The soft head of a toilet scrubber: it does the wiping and wears out. Set z = 0 at the back of the plastic carrier that drives it, z toward the bowl.

The carrier is a Ø50 disc from z = 0 to 3 with a Ø16 stem on to z = 17. No hard part may touch the ceramic, either at the end or at the side. The scrubber's fixed nose, Ø40, ends at z = −2 and must not rub. The head may be 80 mm across at most, to get into the bowl.

It turns at 300 rpm, pressed on with 15 N, with up to 1.5 N m if it jams. It is always wet, with diluted cleaner. Supply 50 a year with the robots.

Soft foam that holds water and gives way to the bowl's curve is the obvious stuff. It is profiled while turning, since the shape is round and the number small.

Ø70 × 40 keeps within the 80 mm. The back has a recess Ø50.5 × 4, so the carrier's disc lies 1 mm below the foam's rear face, with 7 to 10 mm of foam around its edge. A Ø16.5 hole takes the stem and leaves 19 mm of foam over its end. The rear face stays 1 mm clear of the fixed nose.

The foam is glued to the disc. A jam at 1.5 N m puts about 62 kPa of shear on that joint at its rim, so the glue must cover the whole disc. In normal use 15 N over the end face is only some 5 kPa.

Both outer edges have a 4 mm chamfer.

The part in FreeCAD (millimetres):

```python
"""Sponge. The carrier's back, z = 0 in the brief, lies at z = 141 here; z runs toward the bowl in both."""

import math
import FreeCAD as App
import Part
from FreeCAD import Vector

DRILL_ANGLE = 140

SPONGE_D, SPONGE_FROM, SPONGE_TO, SPONGE_EDGE = 70, 140, 180, 4
HEX_FROM = 141
HEX_TO = 155
CARRIER_D = 50
CARRIER_T = 3
CARRIER_STEM = 16


def drill(at, d, depth):
    """A drilled hole along +z, with the cone of the drill's tip beyond its full depth."""
    r = d / 2
    tip = r / math.tan(math.radians(DRILL_ANGLE / 2))
    bore = Part.makeCylinder(r, depth, at)
    return bore.fuse(Part.makeCone(r, 0, tip, at + Vector(0, 0, depth)))


start = Vector(0, 0, SPONGE_FROM)
SPONGE_RECESS = Part.makeCylinder((CARRIER_D + 0.5) / 2, HEX_FROM + CARRIER_T - SPONGE_FROM, start)
SPONGE_HOLE = drill(start, CARRIER_STEM + 0.5, HEX_TO + CARRIER_T - SPONGE_FROM)

sponge = Part.makeCylinder(SPONGE_D / 2, SPONGE_TO - SPONGE_FROM, start)
rims = [e for e in sponge.Edges if isinstance(e.Curve, Part.Circle)]
sponge = sponge.makeChamfer(SPONGE_EDGE, rims)
sponge = sponge.cut(SPONGE_RECESS).cut(SPONGE_HOLE)

result = sponge.removeSplitter()
Part.show(result)
```
